Background: a roller in a robot's wheel turns on needle bearings round a fixed pin, held between two aluminium lugs. Design the pin.

All positions are along the pin, from the roller's middle.
- Inner lug: from -42.65 to -48.5, hole 8 mm. The pin can only go in from this side.
- Outer lug: from 42.65 to 51, hole 6 mm. A small tool reaches its outside.
- The two holes may be 0.4 mm out of line.
- Needles run directly on the pin, 10 mm long and centred at ±32.5; their bore is 8 mm. Seal lips run at about ±40.
- The pin must not stand out of either lug, nor work loose.
- Load on the roller: 0.92 kN, and 1.5 kN in a hard stop, up to 38 mm from the middle.

Make 4,800 a year.

Needles run straight on the pin, so it must be hard and smooth: 100Cr6, turned, hardened, then ground to 7.995 mm from its inner end to the outer lug.

Bending is worst with the load near one end. Of 0.92 kN, the near lug takes about 870 N, 10 mm from the needles' centre: 8.8 N m, or 175 MPa. A hard stop makes it about 290, which hardened steel bears easily.

The pin steps down to 5.94 mm for the outer lug. An M4 screw in that end pulls the shoulder against the lug, so the pin is fixed lengthwise from the one side that a tool reaches. Medium thread locker keeps the screw from working loose. The thread is cut before hardening.

The outer end has 0.06 mm of play in its hole, and the inner end 0.055 in a hole reamed to 8.05. Holes 0.4 out of line tilt the pin by 0.0043, which uses 0.04 of that in the longer lug. Slim tapers at the tips help it find the holes. Each end stops 0.3 mm inside its lug.

That inner hole is asked of the lugs' designer, in place of the 8 mm one. The pin's 7.995 mm part fills the inner lug while the tip enters the outer one. In an 8 mm hole, 0.005 of play over 5.85 mm lets it tilt by only 0.0009, so it jams on its way into lugs so far out of line. A hole of 8.05 mm allows 0.0094.

CAD program (build123d, mm):

```python
"""Roller pin. It goes in through the inner lug, and a screw draws its shoulder against the outer one. The rated load bends it by 175 MPa."""

import math
from typing import NamedTuple
from build123d import *

CORE_L = 82
ROLLER_WASHER = (8.1, 15, 1.5)
ROLLER_PLAY = 0.3
PIN_D, PIN_PLAY, PIN_TAPER, JOURNAL_D = 8, 0.005, (0.2, 0.8), 6  # the pin is ground to h6 under needles and seals, and stepped down for the outer lug
LUG_PLAY, PIN_SHORT = 0.06, 0.3  # the outer end is ground down by this play, to lie in two lugs which are 0.4 out of line, and both ends stay inside them
LUG_FACE = (CORE_L + ROLLER_PLAY) / 2 + ROLLER_WASHER[2]
OUTER_LUG_END = 51
INNER_LUG_END = 48.5
LEAD_IN = 0.5
PITCH = {3: 0.5, 4: 0.7, 5: 0.8, 6: 1, 8: 1.25, 10: 1.5}
CLEARANCE = {3: 3.4, 4: 4.5, 5: 5.5, 6: 6.6, 8: 9, 10: 11}
DOWN = (0, 0, -1)


def facing(point, out):
    return Location(Plane(point, z_dir=out))


class Holes(NamedTuple):
    """A row of a hole table. kind: clear, sunk or tapped (d is the screw's size), drilled or reamed (d is the hole's)."""

    kind: str
    d: float
    at: list
    depth: float
    along: tuple = DOWN
    blind: bool = False
    fine: float = 0

    @property
    def pitch(self):
        return self.fine or PITCH[self.d]

    @property
    def drill(self):
        return {"clear": lambda: CLEARANCE[self.d], "sunk": lambda: CLEARANCE[self.d], "tapped": lambda: round(self.d - self.pitch + 0.01, 1), "reamed": lambda: self.d - 0.2, "drilled": lambda: self.d}[self.kind]()

    @property
    def drilled_depth(self):
        return self.depth + (2 * self.pitch if self.kind == "tapped" else 0.5 if self.kind == "reamed" else 0)

    def seats(self, *places):
        return [place * facing(p, -Vector(self.along)) for place in places or [Location()] for p in self.at]

    def section(self):
        r, core = (self.d if self.kind in ("tapped", "reamed") else self.drill) / 2, self.drill / 2
        mouth = [(1.12 * self.d, 0), (r, r - 1.12 * self.d)] if self.kind == "sunk" else [(r, 0)]
        below = [(core, -self.depth), (core, -self.drilled_depth)] if core < r else []
        end = [*below, (0, -self.drilled_depth - 0.6 * core)] if self.blind else [(0, -self.depth)]
        return section([(0, 0), *mouth, (r, -self.depth), *end], 0)


def section(points, lead=LEAD_IN, sharp=()):
    """The half section (r, z) of a round piece, with a lead-in chamfer on each square outside corner."""
    turn = math.copysign(1, sum(a[0] * b[1] - b[0] * a[1] for a, b in zip(points, points[1:] + points[:1])))
    outline = []
    for k, p in enumerate(points):
        before, here, after = Vector(points[k - 1]), Vector(p), Vector(points[(k + 1) % len(points)])
        a, b = (here - before).normalized(), (after - here).normalized()
        if lead and p[0] and p not in sharp and a.cross(b).Z * turn > 0.99 and min((here - before).length, (after - here).length) > 2 * lead + 0.3:
            outline += [here - a * lead, here + b * lead]
        else:
            outline.append(here)
    with BuildSketch(Plane.XZ) as half:
        with BuildLine():
            Polyline(*outline, close=True)
        make_face()
    return half.sketch


def drill(*table):
    """Cuts the rows of a hole table into the piece that is being built."""
    for row in table:
        cutter = Solid.revolve(row.section().face(), 360, Axis.Z)
        add([seat * cutter for seat in row.seats()], mode=Mode.SUBTRACT)


PIN_TAIL, PIN_TIP = PIN_SHORT - INNER_LUG_END, OUTER_LUG_END - PIN_SHORT
PIN_THREAD = Holes("tapped", 4, [(0, 0, PIN_TIP)], 7, blind=True)

race, journal, (drop, run) = (PIN_D - PIN_PLAY) / 2, (JOURNAL_D - LUG_PLAY) / 2, PIN_TAPER
inner = [(0, PIN_TAIL), (race - drop, PIN_TAIL), (race, PIN_TAIL + run)]  # the inner lug's hole is reamed to 8.05, so that the pin can tilt on its way in
outer = [(race, LUG_FACE - run), (race - drop, LUG_FACE), (journal, LUG_FACE), (journal, PIN_TIP - run), (journal - drop, PIN_TIP), (0, PIN_TIP)]
with BuildPart() as pin:
    revolve(section(inner + outer, 0), Axis.Z)
    drill(PIN_THREAD)

result = pin.part
```
